After each job about 6 L of water must leave a robot's pipework by itself, before it freezes. This part leads it from the lowest point to a drain valve at the tail.

- Start: a stainless weld-on socket, 12.2 mm bore and 6 mm deep, with an 8 mm port behind it. It faces sideways. Its floor is the datum.
- End: 56 mm to the side and 572 mm to the rear of the datum, at the same height, facing rearward. The valve has an M12x1 female thread, 10 mm deep.
- On the way it lies on a stainless foot plate from 332 to 440 mm behind the datum, 6 mm below its axis, and is held there. A latch crosses above and leaves 18 mm over the plate.
- Pressure up to 16 bar.
- Quantity: 120 a year.

Socket and foot plate are stainless, so a 304 tube can be welded to both and needs no clips. The socket gives the outside diameter, 12 mm, which also takes the valve's M12x1 thread directly. I choose an 8 mm bore to match the port. The 2 mm wall leaves 1.4 mm under the thread, where 16 bar causes only about 5 MPa.

One bend joins the sideways start to the rearward run. Its 30 mm radius is 2.5 times the diameter, easy for a tube bender, and leaves 26 mm straight before it, of which 6 mm sit in the socket. The developed length is about 615 mm.

The whole tube lies in one level plane and rests on the foot plate, with 6 mm to spare under the latch. Being level, it has no fall of its own, so what drains depends on how the robot stands. Only 1° nose-down lifts the valve 10 mm above the socket, more than the bore, and water then stays in the tube and can freeze. As drawn, the tube doesn't meet the need in that stance. Socket, plate and valve share one height, so no other bend gives it a fall. No cure lies within the brief, so I put the choice to the lead engineer. Either the operating instructions have the robot parked with its tail at least 1° low, which makes 10 mm of fall to the valve, or the brief adds a second drain valve at the socket's end, where the water gathers when the nose is low. Until one of them is chosen, the need stays unmet.

The model, in OpenSCAD:

```openscad
// Drain pipe, in the robot's coordinates: y runs to the rear, z up, and the tube
// leaves its socket towards -x. The datum, the socket's floor, is at x = -34,
// y = 16, z = 366.29.

$fn = 96;

PLATE_5 = 4.76;
PLATE_10 = 9.53;
HULL_TOP = 346;
LID_TOP = HULL_TOP + PLATE_10;
DRAIN_D = 12;
DRAIN_BORE = 8;
DRAIN_Y = 16;
DRAIN_X = -90;
DRAIN_BEND = 30;
DRAIN_END = 588;
DRAIN_Z = LID_TOP + PLATE_5 + DRAIN_D / 2;
SADDLE_X = [-40, -1];
SADDLE_SOCKET = 6;

eps = 0.01;

// A solid rod along the drain's path, longer by extra at both ends.
module drain_path(diameter, extra = 0) {
    start = SADDLE_X[0] + SADDLE_SOCKET;
    bend_x = DRAIN_X + DRAIN_BEND;
    bend_y = DRAIN_Y + DRAIN_BEND;

    translate([0, 0, DRAIN_Z]) {
        // from the socket to the bend
        translate([bend_x - eps, DRAIN_Y, 0])
            rotate([0, 90, 0])
                cylinder(d = diameter, h = start - bend_x + eps + extra);

        translate([bend_x, bend_y, 0])
            rotate([0, 0, 180])
                rotate_extrude(angle = 90)
                    translate([DRAIN_BEND, 0])
                        circle(d = diameter);

        // from the bend to the rear
        translate([DRAIN_X, bend_y - eps, 0])
            rotate([-90, 0, 0])
                cylinder(d = diameter, h = DRAIN_END - bend_y + eps + extra);
    }
}

difference() {
    drain_path(DRAIN_D);
    drain_path(DRAIN_BORE, extra = 1);
}
```
